- Keeps spills on a steel rim from running down a rod's hole into the electrical space below.
- Rod: upright, stainless steel, 10 mm, sliding 93 mm at each opening of a lid. A light spring returns it, so drag must be small. Its guides let it stand up to 0.3 mm off centre at the rim, in any direction.
- Rim: smooth stainless sheet, sloping 10 degrees, with a 14 mm hole round the rod.
- A door gasket lies on the rim 16 mm from the rod's axis.
- The shut lid leaves 16 mm above the rim.
- Meets water and 70% ethanol, at room temperature.
- 300 a year.

A flat rubber washer glued on the rim is enough here, since it only has to turn away drips and sees no pressure. EPDM stands both water and ethanol, and the washer is punched from 1 mm sheet.

The bore is 9 mm, 1 mm less than the rod. The slope alone would give squeeze in one direction only: crossing a 1 mm sheet at 10 degrees, the rod needs an opening about 10 / cos 10° + 1 × tan 10° = 10.3 mm long, but only 10 mm wide. Across the slope a 10 mm bore would have no squeeze, so the rod's play would open a gap of up to 0.3 mm at its side, and a spill could seep through to the electrical space. The 9 mm bore has 0.5 mm of squeeze on each side there, which leaves 0.5 − 0.3 = 0.2 mm at the worst.

In 2 mm sheet so small a bore would drag against the return spring. The sheet is therefore 1 mm, so that the lip, which reaches 2.5 mm in from the edge of the rim's hole, bends rather than grips. Its drag is still to be tried against the return spring.

The outside is 24 mm. This gives a 5 mm wide ring of glue round the 14 mm hole and stays 4 mm clear of the gasket.

CAD program (build123d, mm):

```python
"""Rod wiper."""

from build123d import *

CUT = Mode.SUBTRACT
ON_FLOOR = (Align.CENTER, Align.CENTER, Align.MIN)
UP = (0, 0, 1)
ROD_D = 10
WIPER = (24, ROD_D - 1, 1)  # it shuts the rod's hole in the rim; the small bore keeps it shut when the rod stands off centre


def at(point, axis=UP, x_dir=None):
    """A place whose z points along axis."""
    return Plane(origin=point, x_dir=x_dir, z_dir=axis).location


def boss(d, start, length, axis=UP, mode=Mode.ADD):
    with Locations(at(start, axis)):
        Cylinder(d / 2, length, align=ON_FLOOR, mode=mode)


def make_ring(outer, inner, height):
    with BuildPart() as p:
        boss(outer, (0, 0, 0), height)
        if inner:
            boss(inner, (0, 0, 0), height, mode=CUT)
    return p.part


result = make_ring(*WIPER)
```
